A bar light tilts on two shafts, each held in a split clamp. Your part is the clamp's lower half at the rear light's right end, and it must also stop the tilt.

Datum: the top face and centreline of the arm below, a 40 mm profile with a slot 10. The Ø25 shaft crosses it 36 mm up. A Ø8 pin stands 6 mm out of the shaft, 5 mm inboard of the centreline, and points straight down at mid tilt. Stop it 30° either way. The front light's pin lies on the centreline, and that light must not seat here.

The cap above is 64 mm long, with M6 screws 44 mm apart that reach 14 mm into this part. The light's end face turns 15 mm inboard of the centreline; its other end has 2.5 mm of play.

A 300 N lean, 46 mm off the axis, makes 14 N m. Two clamps share it, but with both slack the pin takes it all. Quantity: 150 a year.

Three jobs meet here: clamp the shaft, limit its tilt, and refuse the wrong light. At 150 a year I mill the block from 6061-T6, from three sides, and anodise it.

A pocket in the seat does the last two jobs. It is 9.5 mm wide along the shaft, which leaves the Ø8 pin 0.75 mm on each side, and it is centred 5 mm inboard. The front light's pin would land with 4.25 mm of its width on solid metal, and 2.5 mm of end play can't shift it clear.

The pocket's ends slant at 30°, so the pin's whole side meets them. With the clamps slack, 14 N m at about 15.5 mm radius presses there with 900 N; upright walls would take that on an edge.

Beside the pocket, 15.5 mm of the 25 mm seat stays whole. The block stops 0.5 mm below the axis, so the cap can squeeze the shaft. The foot's screws are 80 mm apart, clear of the 64 mm tower.

The model, in build123d:

```python
"""Rear light block."""

from build123d import *

PIVOT_D = 25
PIVOT_H = 36
SPLIT_GAP = 1
BLOCK_L, BLOCK_T, BLOCK_FOOT, BLOCK_TOWER, BLOCK_HOLES = 100, 25, 12, 64, 80
CAP_HOLES = 44
CAP_THREAD = 16
PIN_D = 8
SWING, POCKET_L, POCKET_W, POCKET_DEPTH = 30, 18.5, 9.5, 19.5  # at +-SWING the pin's whole side meets the pocket's slanted end
REAR_KEY = 5  # the rear light's pin and pocket lie so much further in, so that neither light seats in the other's place
PITCH = {3: 0.5, 4: 0.7, 5: 0.8, 6: 1, 8: 1.25, 10: 1, 12: 1, 16: 1.5}  # from M10 on, fine threads
CLEAR = {3: 3.4, 4: 4.5, 5: 5.5, 6: 6.6, 8: 9}
DRILL_POINT = 0.3  # its height, in diameters
SIDES = (-1, 1)
ON_FLOOR = (Align.CENTER, Align.CENTER, Align.MIN)


def tapped(d, depth):
    """Blind tapped holes at the current locations, drilled three pitches deeper."""
    Hole(d / 2, depth)
    Hole((d - PITCH[d]) / 2, depth + 3 * PITCH[d])


def drilled(d, depth):
    """Blind holes at the current locations, with the drill's point."""
    Hole(d / 2, depth)
    with Locations(underside(-depth)):
        Cone(d / 2, 0, DRILL_POINT * d, align=ON_FLOOR, mode=Mode.SUBTRACT)


def pair(apart, x=0, y=0, z=0):
    return Locations((x - apart / 2, y, z), (x + apart / 2, y, z))


def underside(z=0):
    return Plane((0, 0, z), x_dir=(1, 0, 0), z_dir=(0, 0, -1))


def both_sides(half):
    """An outline from its right half, which is listed upward."""
    return [*half, *[(-x, y) for x, y in reversed(half)]]


BLOCK_H = PIVOT_H - SPLIT_GAP / 2


def plain_block():
    with BuildPart() as part:
        with BuildSketch(Plane.XZ):
            Polygon(*both_sides([(BLOCK_L / 2, 0), (BLOCK_L / 2, BLOCK_FOOT), (BLOCK_TOWER / 2, BLOCK_FOOT), (BLOCK_TOWER / 2, BLOCK_H)]), align=None)
            with Locations((0, PIVOT_H)):
                Circle(PIVOT_D / 2, mode=Mode.SUBTRACT)
        extrude(amount=BLOCK_T / 2, both=True)
        with pair(BLOCK_HOLES):
            Hole(CLEAR[6] / 2)
        with pair(CAP_HOLES, z=BLOCK_H):
            tapped(6, CAP_THREAD)
    return part.part


def pocket_ends(key):
    return [Plane(Pos(0, key, PIVOT_H) * Rot(0, 180 + s * SWING, 0) * Pos(-s * (POCKET_W - PIN_D) / 2, 0)) for s in SIDES]


key = REAR_KEY

with BuildPart() as part:
    add(plain_block())
    with BuildSketch(Plane.XY.offset(BLOCK_H)):
        with Locations((0, key)):
            SlotOverall(POCKET_L, POCKET_W)
    extrude(amount=-POCKET_DEPTH, mode=Mode.SUBTRACT)
    with Locations(*pocket_ends(key)), Locations(underside()):
        drilled(POCKET_W, POCKET_DEPTH)

result = part.part
```
